Under the middle of a wide dresser, the push of a single floor leg, up to 800 N, has to reach the front and rear bottom rails. The rails are 40 mm deep, with their centrelines 184 mm to each side of a common midpoint and their undersides 90 mm above the floor; uprights 32 mm wide are let into them at the centre, so screws must enter the rails further out. The leg is 40 mm square, stands 89 mm in front of the midpoint and has two 8 mm dowels, 20 mm apart across the dresser, that rise 15 mm; a 50 mm sweeper must pass below, and 3,000 are wanted a year.

A flat beech board does this: 408 mm long, so that it ends flush with the rails' outer faces, 80 mm wide and 20 mm thick. Its underside is 70 mm above the floor, clear of the sweeper.

The leg stands 95 mm from one rail's centre and 273 mm from the other's. The bending moment is 800 x 95 x 273 / 368 = 56 Nm, about 12 MPa at the section weakened by the dowel holes, which is low for beech with its grain along the length.

Four countersunk screws go up into the rails, 28 mm to each side of the centre. That clears the uprights and leaves 8 mm of wood between the countersinks and the edge. The dowel holes are 15.5 mm deep and stay blind. The piece is only sawn and drilled.

The part in FreeCAD (millimetres):

```python
"""Bearer."""

import FreeCAD as App
import Part
from FreeCAD import Vector

DEPTH = 432
BOARD = 15
BACK_T = 9
FRAME_D = 40
FRONT_Y, REAR_Y = BOARD + FRAME_D / 2, DEPTH - BACK_T - FRAME_D / 2
MID_Y, SPAN = (FRONT_Y + REAR_Y) / 2, REAR_Y - FRONT_Y
BEARER_W = 80
BEARER_T = 20
FOOT_Y = 130
DOWEL_D = 8
DOWEL_L = 30
LEG_DOWEL_X = (-10, 10)
BEARER_SCREW_X = (-28, 28)
SCREW_IN = 6  # the screws stand this far inside the rails' centres
SCREW_Y = SPAN / 2 - SCREW_IN
RAIL_SCREW_D = 4
RAIL_SCREW_CLEARANCE = 4.5

BEARER = (BEARER_W, SPAN + FRAME_D, BEARER_T)

bearer = Part.makeBox(*BEARER, Vector(-BEARER[0] / 2, -BEARER[1] / 2, 0))

holes = []
for x in BEARER_SCREW_X:
    for y in (-SCREW_Y, SCREW_Y):
        pos = Vector(x, y, 0)
        holes.append(Part.makeCylinder(RAIL_SCREW_CLEARANCE / 2, BEARER_T, pos))
        # 90 degree countersink, as deep as its radius
        holes.append(Part.makeCone(RAIL_SCREW_D, 0, RAIL_SCREW_D, pos))
for x in LEG_DOWEL_X:
    holes.append(Part.makeCylinder(DOWEL_D / 2, DOWEL_L / 2 + 0.5, Vector(x, FOOT_Y - MID_Y, 0)))

result = bearer.cut(holes)
Part.show(result)
```
